The rear of a 320 g robot rolls on a loose steel ball, and this part passes the load from the ball to the deck. Heights are above the floor.
- Ball: 12 mm in diameter, resting on the floor.
- Deck: flat underside at 14.4 mm.
- Below, a cup surrounds the ball. Its flat top is at 12.4 mm, and its bore is about 12.5 mm below a short lead-in.
- Two M2 screws, 11.5 mm to either side of the ball's axis, pass through deck, this part and cup.
- Load: 1.1 N on the level, 68 N when the robot is set down hard.
- The ball must turn every way with little drag, unlubricated, on dusty floors.
- Yearly number: 3,000.

A steel ball sliding dry on plastic calls for acetal, which has low friction and wears slowly. The piece is moulded, with the working side formed in one half of the mould.

A 2 mm flange fills the gap between deck and cup. Below it a round spigot, 12.1 mm across and 1.2 mm deep, drops into the cup's bore with about 0.2 mm of room all round, so the two parts centre each other before the screws go in.

The ball runs in a shallow dimple in the spigot. Its radius is 6.2 mm against the ball's 6.0 mm, so the ball bears on a small spot at the crown. Round that spot the gap opens to only 0.03 mm at the dimple's rim, so dust that gets in mostly stays there and adds drag. How much it adds must be tried on a dusty floor before the mould is cut; in use, ball and dimple are wiped when the ball drags. For that the cup must come off, and the screws' heads lie under the battery pack: its ties are cut and it is drawn out first, then tied down again with new ones. The crown lies 12.0 mm above the floor, exactly the ball's top. Above it 2.4 mm of acetal backs the ball against the deck in a hard landing.

The model, in CadQuery:

```python
"""Caster seat. About the ball's centre; the ball runs in the dimple of its spigot."""

import cadquery as cq

SIDES = (-1, 1)  # right, left
LEAD_IN = 0.4
ROOT_R = 0.4  # under the cup's flange; here it only widens the disc to the same outline
WHEEL_D = 42
AXLE_Z = WHEEL_D / 2
MOTOR_H = 10
M2_HOLE = 2.2
BOARD = 1.6
LOWER_TOP = AXLE_Z - MOTOR_H / 2
LOWER_Z = LOWER_TOP - BOARD
BALL_D = 12
BALL_PLAY = 0.2
CUP_WALL = 1.6
SEAT_T = 2
SEAT_SPIGOT = 1.2
SPIGOT_PLAY = 0.15
CASTER_PITCH, CASTER_EAR_D = 23, 6
CUP_TOP = LOWER_Z - SEAT_T


def caster_flange(z, thickness):
    plane = cq.Workplane("XY", origin=(0, 0, z))
    ears = plane.slot2D(CASTER_PITCH + CASTER_EAR_D, CASTER_EAR_D, 90).extrude(thickness)
    return (
        plane.circle(BALL_D / 2 + BALL_PLAY + CUP_WALL + 2 * ROOT_R)
        .extrude(thickness)
        .union(ears)
        .edges("|Z")
        .filter(lambda e: 1 < abs(e.Center().y) < CASTER_PITCH / 2 - 1)
        .fillet(2)
    )


low = CUP_TOP - BALL_D / 2
spigot = (
    cq.Workplane("XY", origin=(0, 0, low))
    .circle(BALL_D / 2 + BALL_PLAY - SPIGOT_PLAY)
    .extrude(-SEAT_SPIGOT)
)
ball = cq.Workplane("YZ", origin=(0, 0, -BALL_PLAY)).sphere(BALL_D / 2 + BALL_PLAY)
seat = (
    caster_flange(low, SEAT_T)
    .union(spigot)
    .edges("<Z")
    .chamfer(LEAD_IN)
    .cut(ball)
    .faces(">Z")
    .workplane(origin=(0, 0, 0))
    .pushPoints([(0, s * CASTER_PITCH / 2) for s in SIDES])
    .hole(M2_HOLE)
)

result = seat
```
